A steady rest is held on its lathe by one M12 x 1.75 bolt, tightened from above with 30 N m, which gives 12.5 kN. From the head's seat upwards it passes 9 mm of clamp plate, ways 3 to 25 mm thick, a 25.5 mm foot, a 2.5 mm washer and a 10.8 mm nut, through holes of 13.5 mm; the seat is the floor of an oblong pocket, 35 by 23 mm and 3 mm deep with a 16 mm countersink, and the pocket alone must keep the bolt from turning. Expect coolant and chips, and 2,000 bolts a year.

Length comes from the thickest bed: 9 + 25 + 25.5 + 2.5 + 10.8 = 72.8 mm. A 75 mm shank with a 1.5 mm end chamfer still fills the nut. On 3 mm ways the nut's underside comes down to 40 mm, so 45 mm of thread, starting at 30, covers every case.

The head is a 28 mm disc, 5 mm thick, with two flats 22 mm apart. They have 0.5 mm on each side in the pocket, so the bolt turns only slightly before it is held. Outside the countersink about 340 mm² bears on the iron, at some 37 MPa.

The thread sees about 150 MPa in tension. The thin head bends, so its root has a 1.5 mm radius, and the C45 is hardened and tempered to class 8.8. At this volume heading tools wouldn't pay, so the bolt is turned from bar and its flats milled, then blackened.

The part in CadQuery (millimetres):

```python
"""Clamp bolt. The head's bearing face at z = 0; its flats lie along the pocket's long sides."""

import cadquery as cq

BOLT_D = 12
BOLT_L = 75
HEAD_D, HEAD_FLATS, HEAD_H, HEAD_ROOT_R = 28, 22, 5, 1.5
THREAD_CHAMFER = 1

head = (
    cq.Workplane("XY")
    .circle(HEAD_D / 2)
    .extrude(-HEAD_H)
    .intersect(cq.Workplane("XY").rect(HEAD_D, HEAD_FLATS).extrude(-HEAD_H))
)
shank = cq.Workplane("XY").circle(BOLT_D / 2).extrude(BOLT_L)

bolt = (
    head.union(shank)
    .edges(
        cq.selectors.BoxSelector(
            (-BOLT_D / 2 - 1, -BOLT_D / 2 - 1, -1),
            (BOLT_D / 2 + 1, BOLT_D / 2 + 1, 1),
            boundingbox=True,
        )
    )
    .fillet(HEAD_ROOT_R)
    .faces(">Z")
    .edges()
    .chamfer(1.5 * THREAD_CHAMFER)
)

result = bolt
```
